The last gear of a tow tractor's axle drives a bought differential with up to 930 N m, in an oil bath. It sits on a 103.96 mm spigot against the differential's flange, which has twelve M10 threads on a 130 mm circle. Its pinion has 17 teeth of module 2.5, is 34 mm long, starts 1 mm on the far side of the flange's face, and runs 116.25 mm from the axis; the ratio must be 76:17. The gear case leaves 43 mm beside that face and 102 mm round the axis. Yearly need: 120.

Ratio and pinion settle 76 teeth of module 2.5, so the tip circle is 195 mm and clears the case by at least 4.5 mm. What remains is the width and the joint.

I make the ring 32 mm wide, inside the pinion's length. At 930 N m the teeth carry 930 / 0.095 = 9.8 kN. That is 122 MPa over width times module, or about 280 MPa at the root, so I choose 16MnCr5, hobbed and case hardened. M10 bolt heads then end 4.6 mm short of the case.

The bore is 104 mm, ground after hardening because the spigot centres the teeth. Twelve 11 mm clearance holes take the bolts. With about 30 kN each and a friction of 0.09 in oil, they hold 12 × 30 × 0.09 × 65 = 2100 N m without shear. Between holes and tooth roots 21 mm of solid rim remains.

CAD program (FreeCAD, mm):

```python
"""Final wheel. z runs along the axis: the face of the differential's flange is at z = -5, and the bolt heads bear at z = -37."""

import FreeCAD as App
import Part
from FreeCAD import Vector
from math import acos, cos, degrees, pi, radians, sin, tan


def polar(r, angle):
    return Vector(r * cos(radians(angle)), r * sin(radians(angle)), 0)


def bolt_circle(d, count, start=0):
    return [polar(d / 2, start + 360 * k / count) for k in range(count)]


PRESSURE_ANGLE = 20
CLEAR = {3: 3.4, 4: 4.5, 5: 5.5, 6: 6.6, 8: 9, 10: 11, 12: 13.5, 16: 17.5, 20: 21}
FINAL_STAGE = (2.5, 17, 76)
FINAL_WHEEL, FINAL_BOLTS = ([(195, -37, -5)], [(104, -37, -5)]), bolt_circle(130, 12, 15)


def drill(part, points, d):
    """Holes right through the part."""
    box = part.BoundBox
    holes = [Part.makeCylinder(d / 2, box.ZLength + 2, Vector(p.x, p.y, box.ZMin - 1)) for p in points]
    return part.cut(holes)


def tooth_flank(module, teeth, backlash, tip, root):
    """(radius, half angle) at the root, the foot, the middle and the tip of an involute flank."""
    pitch = module * teeth / 2
    base = pitch * cos(radians(PRESSURE_ANGLE))
    involute = lambda r: tan(acos(min(base / r, 1))) - acos(min(base / r, 1))
    half = lambda r: degrees((pi * module / 2 - backlash) / (2 * pitch) + involute(pitch) - involute(r))
    low, high = pitch - root * module, pitch + tip * module
    foot = max(base, low)
    return [(r, half(r)) for r in (low, foot, foot + 0.4 * (high - foot), high)]


def flanked(flank, teeth):
    """Outline of so many teeth, with one on +x."""
    edges = []
    for k in range(teeth):
        at = 360 * k / teeth
        low, foot, mid, high = [polar(r, at - a) for r, a in flank]
        low2, foot2, mid2, high2 = [polar(r, at + a) for r, a in flank]
        has_foot = low.distanceToPoint(foot) > 1e-6
        if has_foot:
            edges.append(Part.LineSegment(low, foot).toShape())
        edges.append(Part.Arc(foot, mid, high).toShape())
        edges.append(Part.Arc(high, polar(flank[-1][0], at), high2).toShape())
        edges.append(Part.Arc(high2, mid2, foot2).toShape())
        if has_foot:
            edges.append(Part.LineSegment(foot2, low2).toShape())
        r0, a0 = flank[0]
        edges.append(Part.LineSegment(low2, polar(r0, at + 360 / teeth - a0)).toShape())
    return Part.Face(Part.Wire(edges))


def toothed(module, teeth, backlash=0.1):
    """Outline of a spur gear."""
    return flanked(tooth_flank(module, teeth, backlash, 1, 1.25), teeth)


def make_final_wheel(edge=0.5):
    (d, z0, z1), = FINAL_WHEEL[0]
    (bore, _, _), = FINAL_WHEEL[1]
    part = toothed(*FINAL_STAGE[::2]).translated(Vector(0, 0, z0)).extrude(Vector(0, 0, z1 - z0))
    part = part.cut(Part.makeCylinder(bore / 2, z1 - z0 + 2, Vector(0, 0, z0 - 1)))
    rims = [e for e in part.Edges
            if isinstance(e.Curve, Part.Circle) and len(e.Vertexes) == 1 and abs(e.Curve.Radius - bore / 2) < 1e-6]
    part = part.makeChamfer(edge, rims)
    return drill(part, FINAL_BOLTS, CLEAR[10])


result = make_final_wheel()
Part.show(result)
```
